An operator in gloves changes the 15 kg wire spool on our welding robot and must not need a tool. This part keeps the spool on its hub and turns with it.

The hub is level and 50 mm across. Its end has a socket 44.4 mm in diameter and 16 mm deep, with an M8 thread in the middle of the floor. Spools have bores of 50.5 to 53 mm and are 100 to 103 mm wide. A 100 mm spool ends flush with the hub.

The fastener is a standard M8 × 20 wing screw, 32 mm across its wings. When the robot swings, the spool pushes outward with up to 60 N. Expect dust and knocks. One per robot, 400 a year.

A plug with a flange answers this: the plug centres itself in the hub, and the flange stops the spool. Both are round, so the piece is turned from acetal bar. Acetal is tough enough for 60 N and for being dropped, and needs no coating.

The plug is 44 mm across and 16 mm long, which leaves 0.4 mm of play in the socket, so it goes in easily with gloves on. On a 103 mm spool it still enters 13 mm. The flange is 60 mm across and 5 mm thick, and stands 3.5 mm past the edge of a centred 53 mm bore.

A recess 36 mm across takes the 32 mm wings, so the screw turns freely and sits low. The floor under its head is 8 mm thick. That leaves 12 mm of the 20 mm screw for the hub's thread on a 100 mm spool.

The model, in CadQuery:

```python
"""Spool retainer."""

import cadquery as cq

RETAINER_DEEP = 16
RETAINER_FLOOR = 8
RETAINER_OUTSIDE = [(22, -RETAINER_DEEP), (22, 0), (30, 0), (30, 5)]
RETAINER_INSIDE = [(4.5, -RETAINER_DEEP), (4.5, -RETAINER_FLOOR), (18, -RETAINER_FLOOR), (18, 5)]
INNER_CORNERS = [RETAINER_OUTSIDE[1], RETAINER_INSIDE[2]]  # these stay sharp

piece = (
    cq.Workplane("XZ")
    .polyline(RETAINER_OUTSIDE + RETAINER_INSIDE[::-1])
    .close()
    .revolve(360, (0, 0), (0, 1))
)

# lead-ins at both ends and at every step
result = (
    piece.edges("%CIRCLE")
    .filter(lambda e: (round(e.radius(), 3), round(e.Center().z, 3)) not in INNER_CORNERS)
    .chamfer(0.4)
)
```
